Two of these hold an expanding coat rack to the wall, so we need 100,000 a year at low cost.

The datum is a pivot screw on the rack's back: 4 mm, with a 90° countersunk head 8 mm wide and 2 mm high. The part sits under that head, flat on a slat whose own screw hole is countersunk 8.6 mm wide. It must swivel there by hand, from folded down behind the 20 mm wide slat, out of sight, to upright. Nothing may stand proud on the wall side. Thickness comes off the screw's grip, so stay below 3 mm.

When upright, it takes a 4 mm round-head wall screw with a head about 8 mm wide, driven from the front. The slat tips reach 15 mm above the pivot.

It carries up to 165 N down. In other cases it sees 90 N sideways at the pivot, or 11 N upward, which must not free it. Indoors, near damp coats.

A flat plate with two holes does the whole job: S355 steel strip, 37 by 15 by 1.5 mm with round ends. At 15 mm wide it hides behind the slat.

The wall hole lies 22 mm from the pivot, 7 mm past the slat tips, so an 8 mm screw head clears them by about 3 mm. It is a closed 4.5 mm hole, because the upward load could work a keyhole off its screw.

The pivot hole is 6.4 mm, countersunk at 90° to 8.2 mm, which seats the head 0.1 mm below the back. The head is taller than the plate is thick, so its lower part passes through into the slat's own countersink.

If the wall screw clamps the plate fast, 90 N × 22 mm gives 36 MPa at the wall hole, far below yield.

One stroke of a compound die pierces and blanks it. Then it is countersunk, tumbled to take off the burrs and zinc plated against damp.

The model, in CadQuery:

```python
"""Hanger."""

import cadquery as cq

SCREW_D = 4
HEAD_D = 2 * SCREW_D
SINK_ANGLE = 90
OVERHANG = 15  # from the end pivot to the slat's tip
HANGER_W, HANGER_T = 15, 1.5
HANGER_PITCH = OVERHANG + 7  # the wall screw's head and its driver clear the slats' tips
HANGER_SUNK, HEAD_HOLE = 0.1, 6.4  # the seat of the pivot screw's head
HANGER_SINK_D = HEAD_D + 2 * HANGER_SUNK
WALL_HOLE = 4.5  # for a 4 mm round-head wood screw to DIN 7996

plate = (
    cq.Workplane("XY")
    .moveTo(HANGER_PITCH / 2, 0)
    .slot2D(HANGER_PITCH + HANGER_W, HANGER_W)
    .extrude(HANGER_T)
    .faces(">Z")
    .workplane(origin=(0, 0, HANGER_T))
    .cskHole(HEAD_HOLE, HANGER_SINK_D, SINK_ANGLE)
    .moveTo(HANGER_PITCH, 0)
    .hole(WALL_HOLE)
)

result = plate
```
